This column holds a full-size humanoid robot upright on its display stand, from under the pelvis. It stands on an 8 mm steel floor plate, centred over a 12 mm hole, and 910 mm above that plate's top it carries a flat steel plate of 84 x 90 mm on which the pelvis rests. It takes 1.05 kN downward and 310 N m of forward bending when the robot leans out with a load; it should sway no more than about 2 mm at the top, and the robot's feet leave 130 mm between them. The stand is used indoors, and 50 are built a year.

Stiffness decides this column, since the robot's lean shows as sway. I take square steel tube, 70 x 70 x 3. Its second moment of area is about 600,000 mm⁴, so 310 N m moves the top by 310,000 x 910² / (2 x 210,000 x 600,000) = 1.0 mm, at a stress of only 18 MPa. A 50 mm tube of the same wall would sway nearly three times as far, beyond the 2 mm.

The tube is 60 mm narrower than the gap between the feet. S235 is cheap and welds to both steel plates. The only operation is sawing to 910 mm, square at both ends, so that the plates lie parallel and the fillet welds close without gaps. The ends stay open: the hole in the floor plate vents the inside during welding and coating. The rounded corners, 6 mm outside and 3 mm inside, come with the stock.

CAD program (build123d, mm):

```python
"""Post."""

from build123d import *

ADD = Mode.ADD
CUT = Mode.SUBTRACT
STAND_T = 8
ANKLE_Z, SHIN, THIGH = 80, 390, 400
HIP_Z = ANKLE_Z + SHIN + THIGH
HIP_ROLL_RISE = 122  # hip roll axis above the hip pitch axis


def outline(corners):
    """A polygon through (u, v) or (u, v, corner radius)."""
    with BuildSketch() as sketch:
        with BuildLine():
            Polyline(*[c[:2] for c in corners], close=True)
        make_face()
        for u, v, radius in [c for c in corners if len(c) == 3 and c[2]]:
            fillet(sketch.vertices().sort_by_distance((u, v, 0))[0], radius)
    return sketch.sketch


def rect(u0, u1, v0, v1, radius=0):
    return outline([(u0, v0, radius), (u1, v0, radius), (u1, v1, radius), (u0, v1, radius)])


def along(plane, sketch, start, end, mode=ADD):
    """Extrudes a sketch between two heights over a plane."""
    extrude(plane.offset(start).location * sketch, amount=end - start, dir=plane.z_dir, mode=mode)


def along_z(sketch, z0, z1, mode=ADD):
    along(Plane.XY, sketch, z0, z1, mode)


POST = 70
POST_WALL = 3
POST_CAP = 8
PELVIS_Z = HIP_Z + HIP_ROLL_RISE
PELVIS_R = 66
POST_LENGTH = PELVIS_Z - PELVIS_R - POST_CAP - STAND_T

with BuildPart() as post:
    along_z(rect(-POST / 2, POST / 2, -POST / 2, POST / 2, 2 * POST_WALL), 0, POST_LENGTH)
    inner = POST / 2 - POST_WALL
    along_z(rect(-inner, inner, -inner, inner, POST_WALL), 0, POST_LENGTH, CUT)

result = post.part
```
